- Lifts a quarter of a 31 g toy quadcopter, turning clockwise seen from above. Two of the four rotors use it; the others turn the opposite way, and owners must be able to tell the spares apart.
- Datum: top of the motor can, on its axis, z up, mm.
- Shaft: 0.8 diameter, ends at z 5.
- Below: motor collar up to z 0.7. Its three struts cross the duct below z 0.4.
- Around: duct bore 36. Guard feet reach in to radius 17.2 from z 4.3 up.
- Above: guard ring, bore 7.6, z 8.3 to 10.3. The hub must stay below its top. The ring's three spokes arch over the blades to the feet, with their underside at z 8.2 at radius 4.3, 7.4 at 11.5 and 4.7 at 18.6.
- Hover: 7.8 g lift at 24,500 rpm with 0.34 mN m. Full throttle: 14 g at 32,500 rpm.
- It hits furniture often and is pulled off and replaced by hand, once the upper shell with the guards is unscrewed.
- 400,000 a year, plus spares.

PP suits a blade that keeps hitting things: it bends and springs back. The propeller is injection moulded in a two-plate mould that opens along the axis.

Three blades reach a radius of 17.2 mm, which leaves 0.8 mm in the duct. Away from the root their pitch is 24 mm. At 24,500 rpm that advances 408 x 0.024 = 9.8 m/s, against a wash of about 6 m/s in hover, so the blades meet the air at a working angle. The section has 6 % camber and is 0.8 mm thick, thinning to 0.25 mm at the tail.

The hub is 6 mm across and ends 0.2 mm below the guard ring, which has room to pass round it when pressed down. It is cored out round a 2.4 mm boss, which avoids a 6 mm lump that would sink. A plug 2.3 mm thick stays between the bore and the small hole in the dome, against walls of 0.8 to 1 mm, and may still sink or hold a void. Making that hole 1.8 mm deep instead of 0.8 would leave 1.3 mm over the bore. In the boss, three ribs grip the shaft 0.08 mm a side. The bore is blind and 3.6 mm deep, so the shaft's end sets the height and keeps the hub 0.7 mm above the collar. One pip on the dome marks the clockwise hand.

CAD program (CadQuery, mm):

```python
"""Propeller A. Turns clockwise, seen from above.

The origin is on the axis at the hub's underside, 1.4 above the top of the motor can. PROP_Z, MOTOR_Z and MOTOR_TOP are heights above the toy's floor.
"""

import math
import cadquery as cq

CRUSH = 0.1
CRUSH_RIB_D = 0.6
PROP_Z, PROP_PITCH, ROOT_SLOPE = 20.4, 24, 0.62
PROP_R, TIP_CORNER_R = 17.2, 0.8
HUB_R, HUB_SIDE, HUB_H, HUB_BOSS_R, HUB_HOLE_D = 3, 3.9, 6.7, 1.2, 0.6
HUB_HOLE_DEPTH = 0.8  # blind, so that the shaft's end bears on a solid floor
PIP_R, PIP_H, PIP_LEAN, PIP_SPREAD = 0.6, 0.25, 34, 50
TRAILING_Y = 2.4
BLADE = [(1.5, -1.8, 0.45), (4.7, -3.3, 0.45), (7.9, -3.9, 0.45), (11.1, -3.6, 0.55), (14.3, -2.8, 0.7), (17.5, -1.6, 0.9)]  # radius, leading edge's y, trailing edge's z
AEROFOIL = [(0, 0), (0.08, 0.5), (0.2, 0.9), (0.45, 1), (0.75, 1), (0.9, 0.8), (1, 0)]  # share of the chord from the trailing edge, share of the swell
BLADE_T, BLADE_EDGE_T = 0.8, 0.25
BLADE_TRIM, CAMBER = 0.1, 0.06
PROP_BORE, PROP_RIB_D, PROP_CRUSH = 0.95, 0.36, 0.08  # three ribs in the bore grip the motor's shaft
MOTOR_L = 15
SHAFT_D = 0.8
SHAFT_OUT = 5
MOTOR_Z = 4
MOTOR_TOP = MOTOR_Z + MOTOR_L
PROP_SEAT_H = MOTOR_TOP + SHAFT_OUT - PROP_Z
LEAD_IN = 0.2
PIPS = {-1: 1, 1: 2}


def bore(d, z_mouth, z_end, lead_in=LEAD_IN, angle=0):
    """A hole with a lead-in at its mouth; d is its size at the end, from which it widens by the draft angle."""
    way = math.copysign(lead_in, z_end - z_mouth)
    r = d / 2 + math.tan(math.radians(angle)) * (abs(z_end - z_mouth) - lead_in)
    profile = [(0, z_mouth), (r + lead_in, z_mouth), (r, z_mouth + way), (d / 2, z_end), (0, z_end)]
    return cq.Workplane("XZ").polyline(profile).close().revolve()


def crush_ribs(d, z_root, z_end, count=3, start_angle=0, rib_d=CRUSH_RIB_D, crush=CRUSH):
    """Round ribs that a part of size d flattens as it is pressed in from z_end."""
    return (
        cq.Workplane("XY", origin=(0, 0, z_root))
        .polarArray((d + rib_d) / 2 - crush, start_angle, 360, count)
        .circle(rib_d / 2)
        .extrude(z_end - z_root)
        .faces("<Z" if z_end < z_root else ">Z")
        .edges()
        .chamfer(rib_d / 3)
    )


def blade_section(radius, leading_y, trailing_z):
    """y, z of the mean line and the section's height there, from the trailing to the leading edge, with a little to trim at both."""
    slope = min(PROP_PITCH / (2 * math.pi * radius), ROOT_SLOPE)
    chord = TRAILING_Y - leading_y + 2 * BLADE_TRIM
    return [(TRAILING_Y + BLADE_TRIM - u * chord, trailing_z + chord * u * (slope + 4 * CAMBER * (1 - u)), math.hypot(1, slope) * (BLADE_EDGE_T + swell * (BLADE_T - BLADE_EDGE_T))) for u, swell in AEROFOIL]


def corner_arc(start, centre, end):
    middle = centre + (start + end - centre * 2).normalized() * TIP_CORNER_R
    return cq.Edge.makeThreePointArc(start, middle, end)


def blade_plan():
    """The blade's outline from above, with its tip corners rounded."""
    leading = cq.Edge.makeSpline([cq.Vector(*row[:2]) for row in BLADE])
    centre_r = PROP_R - TIP_CORNER_R

    def leading_centre(u):
        along = leading.tangentAt(u, mode="parameter").normalized()
        return leading.positionAt(u, mode="parameter") + cq.Vector(-along.y, along.x) * TIP_CORNER_R

    # The leading corner's arc touches both the leading edge and the tip circle
    low, high = leading.paramAt(0.8), leading.paramAt(1)
    for _ in range(50):
        u = (low + high) / 2
        if leading_centre(u).Length < centre_r:
            low = u
        else:
            high = u
    front = leading_centre(u)
    leading = leading.trim(leading.paramAt(0), u)

    back_y = TRAILING_Y - TIP_CORNER_R
    back = cq.Vector(math.sqrt(centre_r**2 - back_y**2), back_y)
    tip_front, tip_back = front.normalized() * PROP_R, back.normalized() * PROP_R
    trailing_tip, trailing_root = cq.Vector(back.x, TRAILING_Y), cq.Vector(BLADE[0][0], TRAILING_Y)
    return cq.Wire.assembleEdges(
        [
            leading,
            corner_arc(leading.endPoint(), front, tip_front),
            cq.Edge.makeThreePointArc(tip_front, cq.Vector(PROP_R, 0), tip_back),
            corner_arc(tip_back, back, trailing_tip),
            cq.Edge.makeLine(trailing_tip, trailing_root),
            cq.Edge.makeLine(trailing_root, leading.startPoint()),
        ]
    )


def blade():
    sections = []
    for row in BLADE:
        upper, lower = [[(y, z + side * t / 2) for y, z, t in blade_section(*row)] for side in (1, -1)]
        section = (
            cq.Workplane("YZ", origin=(row[0], 0, 0))
            .spline(upper)
            .lineTo(*lower[-1])
            .spline(lower[-2::-1], includeCurrent=True)
            .close()
        )
        sections.append(section.val())
    wing = cq.Workplane(obj=cq.Solid.makeLoft(sections))

    plan = (
        cq.Workplane("XY")
        .add(blade_plan())
        .toPending()
        .extrude(HUB_H)
        .cut(cq.Workplane("XY").circle(HUB_R - 0.05).extrude(HUB_H))
        .translate((0, 0, -1))
    )
    return wing.intersect(plan)


pips = PIPS[-1]

hub_top_r = math.sqrt(HUB_R**2 - (HUB_H - HUB_SIDE) ** 2)
prop = (
    cq.Workplane("XZ")
    .lineTo(HUB_R, 0)
    .lineTo(HUB_R, HUB_SIDE)
    .tangentArcPoint((hub_top_r, HUB_H), relative=False)
    .lineTo(0, HUB_H)
    .close()
    .revolve()
)

wing = blade()
for angle in (0, 120, 240):
    prop = prop.union(wing.rotate((0, 0, 0), (0, 0, 1), angle))

sunk, lean = HUB_R + PIP_H - PIP_R, math.radians(PIP_LEAN)
prop = prop.union(
    cq.Workplane("XY", origin=(0, 0, HUB_SIDE + sunk * math.cos(lean)))
    .polarArray(sunk * math.sin(lean), 180, PIP_SPREAD, pips, fill=False)
    .sphere(PIP_R, direct=(0, -1, 0))
)

# The hub is cored out round the boss that takes the shaft
top = HUB_H - 1.7
pocket = (
    cq.Workplane("XZ")
    .polyline([(HUB_BOSS_R, 0), (HUB_R - 0.8, 0), (HUB_R - 1, top), (HUB_BOSS_R + 0.05, top)])
    .close()
    .revolve()
    .faces(">Z")
    .edges()
    .fillet(0.3)
)
shaft_hole = cq.Workplane("XY", origin=(0, 0, HUB_H)).circle(HUB_HOLE_D / 2).extrude(-HUB_HOLE_DEPTH)

result = (
    prop.cut(pocket)
    .cut(bore(PROP_BORE, 0, PROP_SEAT_H))
    .union(crush_ribs(SHAFT_D, PROP_SEAT_H, 2 * LEAD_IN, rib_d=PROP_RIB_D, crush=PROP_CRUSH))
    .cut(shaft_hole)
)
```
